- What it does: the stiff core of a powered hand's thumb, which closes against two fingers.
- Reference: the thumb's own pivot; x toward the wrist, z toward the back of the hand.
- Pivot: a bronze bush, 12 mm outside and 16 mm long, on an 8 mm shaft.
- A link beside it, 3.42 mm thick with a gap of 0.35 mm, turns it by a 6.015 mm pin at (-9.62, 5.33). It pushes or pulls with up to 1,900 N.
- Tip: near (-62, -30), under a rubber cap, with up to 300 N across it.
- A soft thumb surrounds it. The cavity's middle line runs through (-24, -17), (-38, -23), (-50, -28) and (-62, -30), with at least 6 mm free to each side.
- The thumb swings about 49 degrees. Make 40 a year, and keep them light.

The link's pin decides the thickness. It stands out on one side, so 1,900 N at 5.2 mm from the plate's middle try to tilt it. In a 6.35 mm plate the pressure at the seat's edge is about 360 MPa, still below the yield of 7075-T6; a thinner plate would raise it almost with the square.

The plate is laser-cut, and the seats of bush and pin are reamed. The pivot and the pin are only 11 mm apart, which leaves 2 mm of metal between their holes. Outside them the hub keeps 2.5 mm and the crank's eye 2.3 mm.

From the hub the bone tapers from 13 to 5 mm in height, as the bending moment falls toward the tip. The last 12.8 mm are parallel, so that a cap can be pushed on. Where they begin, 300 N give 300 x 12.8 / (6.35 x 5² / 6) = 145 MPa.

The model, in FreeCAD:

```python
"""Thumb. The origin is its pivot, on the face toward the link; X points to the wrist, Y to the back of the hand (the brief's z), and Z through the plate, away from the link.
THUMB_PIVOT and THUMB_BONE are given from a point on the wrist's axis."""

import math
import FreeCAD as App
import Part
from FreeCAD import Vector

THUMB_PIVOT = Vector(-63, -12, 0)
CRANK = 11
THUMB_CRANK_ANGLE = 151
CRANK_EYE_R = 5.3
LINK_PIN_D = 6
THUMB = 6.35
THUMB_BUSH_D = 12
THUMB_HUB_R = 8.5
THUMB_BONE = [(-73, -21, 6.5), (-86, -28.5, 6), (-113, -39.7, 2.5), (-125.5, -42.3, 2.5)]
LEAD_IN = 0.3


def polar(r, angle):
    return Vector(r * math.cos(math.radians(angle)), r * math.sin(math.radians(angle)), 0)


THUMB_CRANK = polar(CRANK, THUMB_CRANK_ANGLE)


def outline(circles, inside=6):
    """The face inside a line that runs anticlockwise round circles (x, y, r); where it turns inward it gets the inside radius."""
    spots, radii = [Vector(x, y, 0) for x, y, r in circles], [r for x, y, r in circles]
    outward = []
    for k in range(len(circles)):
        span = spots[k] - spots[k - 1]
        outward.append(math.degrees(math.atan2(span.y, span.x) - math.acos((radii[k - 1] - radii[k]) / span.Length)))
    arcs = []
    for spot, r, a, b in zip(spots, radii, outward, outward[1:] + outward[:1]):
        turn = (b - a + 180) % 360 - 180
        if -120 < turn < 0 and len(circles) > 2:
            spot, r = spot + polar((r + inside) / math.cos(math.radians(turn / 2)), a + turn / 2), -inside
        else:
            turn %= 360
        arcs.append([spot + polar(r, way) for way in (a, a + turn / 2, b)])
    edges = []
    for k, arc in enumerate(arcs):
        edges.append(Part.LineSegment(arcs[k - 1][2], arc[0]).toShape())
        edges.append(Part.Arc(*arc).toShape())
    return Part.Face(Part.Wire(edges))


def disc(spot, r):
    return (spot.x, spot.y, r)


def bone(rows, pivot):
    """The circles of a digit, out along its upper side and home along its lower side."""
    circles = [(x - pivot.x, z - pivot.y, r) for x, z, r in rows]
    return circles + circles[-2::-1]


def thumb_outline():
    return outline([(0, 0, THUMB_HUB_R), disc(THUMB_CRANK, CRANK_EYE_R), *bone(THUMB_BONE, THUMB_PIVOT)], 4)


THUMB_SEATS = [(Vector(), THUMB_BUSH_D), (THUMB_CRANK, LINK_PIN_D)]

part = thumb_outline().extrude(Vector(0, 0, THUMB))
for spot, d in THUMB_SEATS:
    part = part.cut([
        Part.makeCylinder(d / 2, THUMB, spot),
        Part.makeCone(d / 2 + LEAD_IN, d / 2, LEAD_IN, spot),
        Part.makeCone(d / 2, d / 2 + LEAD_IN, LEAD_IN, spot + Vector(0, 0, THUMB - LEAD_IN)),
    ])

result = part.removeSplitter()
Part.show(result)
```
